A 16 kg choke stands on two identical feet, one along the front of its core and one turned round along the back. With the datum at plate level, in the middle of the foot's core-side face, M8 bolts in 9.8 mm tubes clamp it with 6 kN each at 0 and 80 mm to both sides, 22 mm up, and cabinet screws, M8 or M10, stand 99 mm to both sides and 29 mm out. An M6 earth stud with a 6.2 mm square neck passes through the front foot 39 mm to one side and 19 mm up, and an M6 screw uses the same place in the rear one; bobbin ribs hang down to 36 mm above the plate, the cabinet allows 270 mm of length and 47 mm outward, and 4,000 feet are made a year.

An angle of 2 mm galvanised sheet, laser-cut and bent once, joins the upright bolt face to the flat sole. The upright is 35 mm high, 1 mm under the bobbin ribs. The sole reaches 39 mm out and the foot is 240 mm long.

Three bolts at 6 kN with friction of 0.15 hold 2.7 kN, against a weight of about 80 N a foot. The middle bolt has a round hole and the outer two have slots, which take up scatter along the core. The sole's slots, 28 x 11 mm, take either cabinet screw.

A 6.6 mm square hole stops the stud from turning and also passes the rear screw, so one part serves both sides.

The model, in build123d:

```python
"""Foot."""

from build123d import *

CORE_Z = 2  # clear of the mounting plate
BOLT_HOLE, BOLT_UP = 10.5, 20  # above each yoke's lower edge
LOW_Z = CORE_Z + BOLT_UP
SHEET, BEND_R, FRAME_L = 2, 2, 240
BOLT_SLOT_L, BOLT_SLOT_X = 20, 83
FOOT_H, FOOT_W = 35, 39
FOOT_SLOT_L, FOOT_SLOT_W, FOOT_SLOT_X, FOOT_SLOT_Y = 28, 11, 99, 29  # ISO 273: M8 screws take a socket, M10 a ring spanner
STUD_X = 39
STUD_Z = 19
EARTH_HOLE = 6.6


def bolt_row(height):
    """A hole for the middle bolt and slots for the outer two."""
    with BuildSketch() as row:
        with Locations((0, height)):
            Circle(BOLT_HOLE / 2)
            with GridLocations(2 * BOLT_SLOT_X, 0, 2, 1):
                SlotOverall(BOLT_SLOT_L, BOLT_HOLE)
    return row.sketch


def bent_section(middle, thickness, radius):
    """Sheet of one thickness along a middle line, with this inner radius at each corner."""
    with BuildSketch() as section:
        with BuildLine():
            FilletPolyline(*middle, radius=radius + thickness / 2)
        trace(line_width=thickness)
    return section.sketch


def sole_slots():
    with BuildSketch() as slots, Locations((0, -FOOT_SLOT_Y)), GridLocations(2 * FOOT_SLOT_X, 0, 2, 1):
        SlotOverall(FOOT_SLOT_L, FOOT_SLOT_W)
    return slots.sketch


section = bent_section([(-SHEET / 2, FOOT_H), (-SHEET / 2, SHEET / 2), (-FOOT_W, SHEET / 2)], SHEET, BEND_R)
with BuildPart() as foot:
    extrude(Plane.YZ * section, FRAME_L / 2, both=True)
    extrude(Plane.XZ * bolt_row(LOW_Z), SHEET, mode=Mode.SUBTRACT)
    with BuildSketch(Plane.XZ), Locations((STUD_X, STUD_Z)):  # for the stud's square neck; at the rear, for the earth screw
        Rectangle(EARTH_HOLE, EARTH_HOLE)
    extrude(amount=SHEET, mode=Mode.SUBTRACT)
    extrude(sole_slots(), SHEET, mode=Mode.SUBTRACT)

result = foot.part
```
